Background: a tiny motor drives the lead screw of a linear servo through one open spur pair, and this is the wheel on the screw. Datum: the outer face of the screw's bush, x outward.

- Screw end: straight knurl, 0.65 mm over the crests on a 0.6 mm blank, from x 0.35 to 1.8. The 0.67 mm journal before it ends at x 0.25 and tapers down to the blank.
- Keep x 0 to 0.25 free, since the housing swells in damp air.
- Nylon pinion: 9 teeth, module 0.2, 20°, profile shift +0.35, outside 2.35 mm, root 1.3 mm, from x 0.15 to 2.35. Below 1.71 mm diameter its teeth are relieved to a waist, which clears the tips of this wheel. It slides in last, from the bush's side.
- Shafts 4.18 mm apart, straying between 4.135 and 4.30.
- Reduction 3.67:1.
- Torque 0.53 N·mm at stall; 10,800 rpm under load.
- The mounting surface lies 4.8 mm from the axis.
- 100,000 pieces a year.

Nine teeth and 3.67:1 call for 33. The pinion's shift of +0.35 is answered by −0.35 here, and 0.07 mm of backlash is taken off these teeth.

The outside diameter of 6.9 mm gives deep teeth. They overlap the pinion's by 0.445 mm at 4.18 and still by 0.325 mm at 4.30. At 4.135 the tips clear the pinion's root by 0.035 mm.

Acetal runs well against nylon and hardly swells. Injection moulding with a cored bore needs no machining, and three gates in a ring make it shrink round.

The toothed rim is 1 mm wide, well inside the pinion's length. A hub of 2 mm diameter adds 0.55 mm toward the bush, so the 0.58 mm bore is 1.55 mm long, and all but its ends grips the knurl. The bore has a lead-in, and the teeth are chamfered on the side where the pinion arrives.

The part in CadQuery (millimetres):

```python
"""Gear. Z runs outward along the screw, from the teeth's face on the bush's side, which lies at x 0.8."""

import math
import cadquery as cq

MODULE, PRESSURE_ANGLE, ROOT_R = 0.2, 20, 0.06
PINION_TEETH, GEAR_TEETH, SHIFT, BACKLASH = 9, 33, 0.35, 0.07  # the backlash comes off the gear
CENTRES = MODULE * (PINION_TEETH + GEAR_TEETH) / 2 - 0.02  # set close, for the play that the bearings give back
PINION_OD = 2.35
GEAR_OD, GEAR_W = 6.9, 1
TIP_CLEARANCE = 0.08
GEAR_ROOT_D = 2 * (CENTRES - TIP_CLEARANCE) - PINION_OD
HUB_D, HUB_L, HUB_R = 2, 0.55, 0.3
GEAR_BORE = 0.58
LEAD_IN = 0.1


def spur_outline(teeth, shift, outside, root, backlash=0):
    """Involute teeth, the first on +X."""
    alpha, pitch_r = math.radians(PRESSURE_ANGLE), MODULE * teeth / 2
    base_r, root_r, tip_r = pitch_r * math.cos(alpha), root / 2, outside / 2
    involute = lambda a: math.tan(a) - a
    thickness = MODULE * (math.pi / 2 + 2 * shift * math.tan(alpha)) - backlash
    half = lambda r: thickness / (2 * pitch_r) + involute(alpha) - involute(math.acos(min(1, base_r / r)))
    polar = lambda r, a: (r * math.cos(a), r * math.sin(a))
    step = 2 * math.pi / teeth
    radii = [base_r + (tip_r - base_r) * f for f in (0, 0.1, 0.3, 0.6, 1)]
    foot = half(root_r)
    wheel = cq.Workplane("XY").moveTo(*polar(root_r, -foot))
    for a in (k * step for k in range(teeth)):
        rising = [polar(r, a - half(r)) for r in radii]
        falling = [polar(r, a + half(r)) for r in reversed(radii)]
        wheel = (
            wheel.lineTo(*rising[0])
            .spline(rising[1:], includeCurrent=True)
            .threePointArc(polar(tip_r, a), falling[0])
            .spline(falling[1:], includeCurrent=True)
            .lineTo(*polar(root_r, a + foot))
            .threePointArc(polar(root_r, a + step / 2), polar(root_r, a + step - foot))
        )
    return wheel.close()


teeth = (
    spur_outline(GEAR_TEETH, -SHIFT, GEAR_OD, GEAR_ROOT_D, BACKLASH)
    .extrude(GEAR_W)
    .edges("|Z")
    .filter(lambda e: math.hypot(e.Center().x, e.Center().y) < GEAR_ROOT_D / 2 + 1e-4)
    .fillet(ROOT_R)
)
hub = cq.Workplane("XY").circle(HUB_D / 2).extrude(-HUB_L)
gear = (
    teeth.union(hub)
    .edges(cq.selectors.NearestToPointSelector((0, 0, 0)))
    .fillet(HUB_R)
    .faces("<Z")
    .workplane(origin=(0, 0, 0))
    .hole(GEAR_BORE)
    .faces("<Z")
    .edges(cq.selectors.RadiusNthSelector(0))
    .chamfer(LEAD_IN)
)
# lead-in on the ends of the teeth that the pinion slides past
lead_in = (
    cq.Workplane("XZ")
    .moveTo(GEAR_OD / 2, 0)
    .polygon(4, 3 * LEAD_IN)
    .revolve(360, (0, 0, 0), (0, 1, 0))
)

result = gear.cut(lead_in)
```
